- Holds one end of all 15 rollers of a wheel that can also travel sideways. Two identical plates face each other, one turned over.
- Datum: the wheel's axis and middle plane.
- Hub face at 23 mm, with a 91.8 mm spigot 2.5 mm high and five M3 threads, 72 degrees apart on a 51.75 mm radius.
- Rollers every 24 degrees. Their axes cross the middle plane at 67 mm radius, 45 degrees to the axle; seen from outside, the near ends lean clockwise.
- Each roller turns on a tube 45.9 mm long, clamped by an M3 screw that ties both plates. The barrel is 43.6 mm long, 18 mm across, 14.5 at the ends.
- Worst load on one roller's end: 180 N toward the axle, with 150 N along the roller.
- It must stay inside the 152 mm rolling circle.
- 400 a year.

Fifteen slanting seats would be slow to mill. Cut by laser from 2.66 mm S420MC steel sheet, bent and then zinc-plated, they are 15 tabs on a flat ring, and this steel takes the 2.7 mm inside radius.

Each tab is bent 45 degrees, square to its roller, with its face 23 mm from the roller's middle. Two plates then leave 46 mm for the 45.9 mm tube. The tabs are 10 mm wide with a 3.1 mm hole, and a relief beside each bend keeps it from tearing.

The screw lets two tabs share the thrust: 75 x 11.3 / (10 x 2.66² / 6) = 72 MPa at the bend. The 180 N twists it at about 65 MPa in shear. Together that is some 135 MPa; this sheet yields at 420.

The neck behind the bend is weaker, and it decides the material. Between the relief and the tooth's sloping edge it is only 7.35 mm wide. With the thrust toward the roller's middle, it bends across the sheet at (180 x 5.3 + 75 x 11.7) / (7.35 x 2.66² / 6) = 211 MPa, and in the sheet's plane at (180 x 14.1 - 75 x 2.1) / (2.66 x 7.35² / 6) = 99 MPa. That is some 310 MPa at its edge, 110 under the steel's yield. Aluminium 5052-H32 would be about 110 g a plate lighter, but it yields near 190, 120 too low. The right-hand plate is this one's mirror image with the same neck, so its designer is asked for the same steel.

The 92 mm hole centres on the spigot. Five screws for 15 tabs mean that the tabs pair up in every position. The tabs stay 1.7 mm inside the rolling circle.

CAD program (build123d, mm):

```python
"""Left wheel plate."""

from math import cos, dist, radians, sin, tan
from build123d import *

WHEEL_D = 152
PLATE_T = 2.66  # S420MC steel, zinc-plated after bending: the teeth's necks reach 310 MPa
CLEAR = {2.5: 2.9, 3: 3.4, 4: 4.5, 5: 5.5, 6: 6.6}  # clearance holes
ROLLERS, ROLLER_ANGLE = 15, 45
ROLLER_D = 18
ROLLER_R = (WHEEL_D - ROLLER_D) / 2
SPINDLE_BORE = 3.1
TAB_GAP = 46
PLATE_Z, PLATE_BORE, PLATE_RIM, TAB_W, TAB_BEND_R = 23, 92, 59.5, 10, 2.7
TAB_CORNER = TAB_GAP / 2 / sin(radians(ROLLER_ANGLE)) - PLATE_Z  # where the planes of plate and tab meet
TAB_ROOT = TAB_CORNER - TAB_BEND_R * tan(radians(ROLLER_ANGLE / 2))
TAB_REACH = (PLATE_Z - TAB_GAP / 2 * cos(radians(ROLLER_ANGLE))) / sin(radians(ROLLER_ANGLE)) - (TAB_CORNER - TAB_ROOT)
TOOTH_TIP, TOOTH_HEEL, TAB_RELIEF = 3, -6, 1.5
HUB_BOLT_R = 51.75
HUB_BOLTS = ROLLERS // 3  # one to three tabs, so that both plates' tabs pair up in every position


def polar(r, angle):
    return r * cos(radians(angle)), r * sin(radians(angle))


def tooth_points():
    """One tooth's flat part: heel, tip, the ends of its tab's root, and the two ends of the relief's arc."""
    inner, outer = ROLLER_R - TAB_W / 2, ROLLER_R + TAB_W / 2
    relief = TAB_ROOT - TAB_RELIEF
    return polar(PLATE_RIM, TOOTH_HEEL), (outer, TAB_ROOT - TOOTH_TIP), (outer, TAB_ROOT), (inner, TAB_ROOT), (inner,
        relief), ((PLATE_RIM ** 2 - relief ** 2) ** 0.5, relief)


def hub_bolts():
    return [polar(HUB_BOLT_R, 360 / HUB_BOLTS * (k + 0.5)) for k in range(HUB_BOLTS)]


def plate_blank():
    """The plate without its tabs."""
    heel, tip, root_out, root_in, relief_out, relief_in = tooth_points()
    with BuildSketch(mode=Mode.PRIVATE) as tooth:
        with BuildLine():
            Polyline(relief_in, (PLATE_RIM - 5, 0), heel, tip, root_out, root_in, relief_out)
            SagittaArc(relief_out, relief_in, dist(relief_out, relief_in) / 2)
        make_face()
    with BuildSketch(mode=Mode.PRIVATE) as blank:
        Circle(PLATE_RIM)
        with PolarLocations(0, ROLLERS):
            add(tooth.sketch)
        Circle(PLATE_BORE / 2, mode=Mode.SUBTRACT)
        with Locations(*hub_bolts()):
            Circle(CLEAR[3] / 2, mode=Mode.SUBTRACT)
    return blank.sketch


def plate_tab():
    """A tab, bent down square to its roller."""
    hinge = Axis((0, TAB_ROOT, PLATE_Z - TAB_BEND_R), (-1, 0, 0))
    with BuildPart(mode=Mode.PRIVATE) as tab:
        with BuildSketch(Plane.XZ.offset(-TAB_ROOT)):
            with Locations((ROLLER_R, PLATE_Z + PLATE_T / 2)):
                Rectangle(TAB_W, PLATE_T)
        revolve(axis=hinge, revolution_arc=ROLLER_ANGLE)
        with BuildSketch(roller_frame(1) * Pos(Z=TAB_GAP / 2)):
            Rectangle(TAB_W, TAB_REACH, align=(Align.CENTER, Align.MAX))
            Circle(TAB_W / 2)
            Circle(SPINDLE_BORE / 2, mode=Mode.SUBTRACT)
        extrude(amount=PLATE_T)
    return tab.part


def roller_frame(hand, k=0):
    return Rot(Z=k * 360 / ROLLERS) * Pos(X=ROLLER_R) * Rot(X=-hand * ROLLER_ANGLE)


def make_right_wheel_plate():
    with BuildPart() as plate:
        with BuildSketch(Plane.XY.offset(PLATE_Z)):
            add(plate_blank())
        extrude(amount=PLATE_T)
        with PolarLocations(0, ROLLERS):
            add(plate_tab())
    return plate.part


with BuildPart() as plate:
    add(make_right_wheel_plate())
    mirror(about=Plane.XZ, mode=Mode.REPLACE)

result = plate.part
```
